Before opening a centrifuge's lid, the user should see whether the rotor has stopped. This part closes the sight hole in the lid.

- It sits in a round well in the lid's top: 26.0 mm across at the top face and 25.7 mm at the seat, 7 mm down.
- The seat surrounds a 20 mm hole. All of that hole must give a clear, undistorted view.
- Outside a radius of 11 mm the seat has a groove 0.8 mm deep, which runs out to the well's wall.
- Its edge should end flush with the lid's top, with no deep pocket wall of bare lid plastic to clean.
- It is wiped with 70% ethanol, and may be hit by drops or a tube fragment from below.
- 4,000 a year.

The view needs a clear plastic and the fragments a tough one, so the window is moulded in polycarbonate.

A solid plug 7 mm thick would fill the well, but would cool slowly and sink. I make a shallow cup instead: a pane 1.8 mm thick, with a rim about 1.5 mm thick that rises 7 mm and ends flush with the lid.

The outside tapers from 25.8 to 25.5 mm and so follows the well with 0.1 mm of play all round. The taper also serves as draft.

Inside, the corner between pane and rim has a radius of 0.8 mm. The flat part of the pane is still 20.8 mm across, so the whole 20 mm hole looks through flat plastic.

The gate is underneath the rim, outside the view. Its stub lies over the seat's groove, so it can't hold the window off its seat, and the groove also takes spare adhesive.

The model, in OpenSCAD:

```openscad
// Window.

$fn = 180;

WELL_D = 26;
WELL_DEPTH = 7;

r = WELL_D / 2 - 0.1;

floor_t = 1.8;
fillet_r = 0.8;
steps = 24;

// The inner wall leans outwards from the floor's corner to the rim.
lean = atan2(0.2, WELL_DEPTH - floor_t);
fillet_x = r - 1.7 - fillet_r / tan((90 + lean) / 2);
fillet_z = floor_t + fillet_r;

// A half section of (r, z) corners, revolved about z.
rotate_extrude()
    polygon(concat(
        [[0, 0], [r - 0.15, 0], [r, WELL_DEPTH], [r - 1.5, WELL_DEPTH]],
        [for (i = [0 : steps])
            let (a = -lean - (90 - lean) * i / steps)
            [fillet_x + fillet_r * cos(a), fillet_z + fillet_r * sin(a)]],
        [[0, floor_t]]
    ));
```
